- Lies between a ball bearing and the circlip that holds it on a shaft.
- Shaft seat: 40.01 across.
- Bearing: 40 x 52 x 7, sealed. The inner ring's face ends at 45.9 across and the outer ring's begins at 46.
- Circlip: for a 40 shaft, 1.75 thick, up to 49.5 across at its lugs. Its groove will be cut to suit the spacer.
- Clip and spacer together have 8 of length before the next seal.
- Axial load: allow 250 N. The shaft turns at up to 2,460 rpm, in grease.
- Two a robot, so 1,000 a year.

Without a spacer, the circlip's lugs would reach over the gap and rub on the bearing's seal and outer ring. The spacer has to touch the inner ring alone.

Its outside is 44 mm. The 40.3 mm bore lets it sit up to 0.15 mm off centre, and even then its edge stays 0.8 mm inside the inner ring's rim. The same play lets it drop over the 40.01 mm seat without pressing.

The ring's face of 245 mm² carries 250 N at 1 MPa, so plain DC01 sheet will do. A thickness of 1.52 mm is a stock gauge. It lifts the clip clear of the seal and leaves room for clip and groove within the 8 mm.

A flat ring like this is laser-cut, then tumbled, so that no burr holds it off the bearing's face.

The model, in build123d:

```python
"""Circlip spacer."""

from build123d import *

def up(z, x=0, y=0):
    return Pos(x, y, z)


def near(y, x=0, z=0):
    """A face that looks to -y, with x and z as its own x and y."""
    return Pos(x, y, z) * Rot(90, 0, 0)


CLIP_SPACER = (40.3, 44, 1.52)  # keeps the large circlip off the bearing's outer ring and seal


def outline(points):
    """A closed outline through points (x, y) or (x, y, corner radius)."""
    with BuildSketch() as sketch:
        Polygon(*[p[:2] for p in points], align=None)
        for x, y, *radius in points:
            if any(radius):
                fillet(sketch.vertices().sort_by_distance((x, y, 0))[0], radius[0])
    return sketch.sketch


def turned(section, place=Pos(), mode=Mode.ADD):
    """Revolves a half section of points (radius, z) about the z of place."""
    revolve(place * near(0) * outline(section), Axis(place), mode=mode)


def disc(d, z0, z1, place=Pos(), mode=Mode.ADD):
    with Locations(place * up((z0 + z1) / 2)):
        Cylinder(d / 2, abs(z1 - z0), mode=mode)


def cutter(section):
    with BuildPart() as tool:
        turned(section)
    return tool.part


def holes(section, points, place):
    tool = cutter(section)
    with Locations(*[place * Pos(*p) for p in points]):
        add(tool, mode=Mode.SUBTRACT)


def drilled(d, depth, points=((0, 0),), place=Pos()):
    holes([(0, 0.5), (d / 2, 0.5), (d / 2, -depth), (0, -depth)], points, place)


bore, outside, thickness = CLIP_SPACER
with BuildPart() as spacer:
    disc(outside, 0, thickness)
    drilled(bore, thickness + 1, place=up(thickness))

result = spacer.part
```
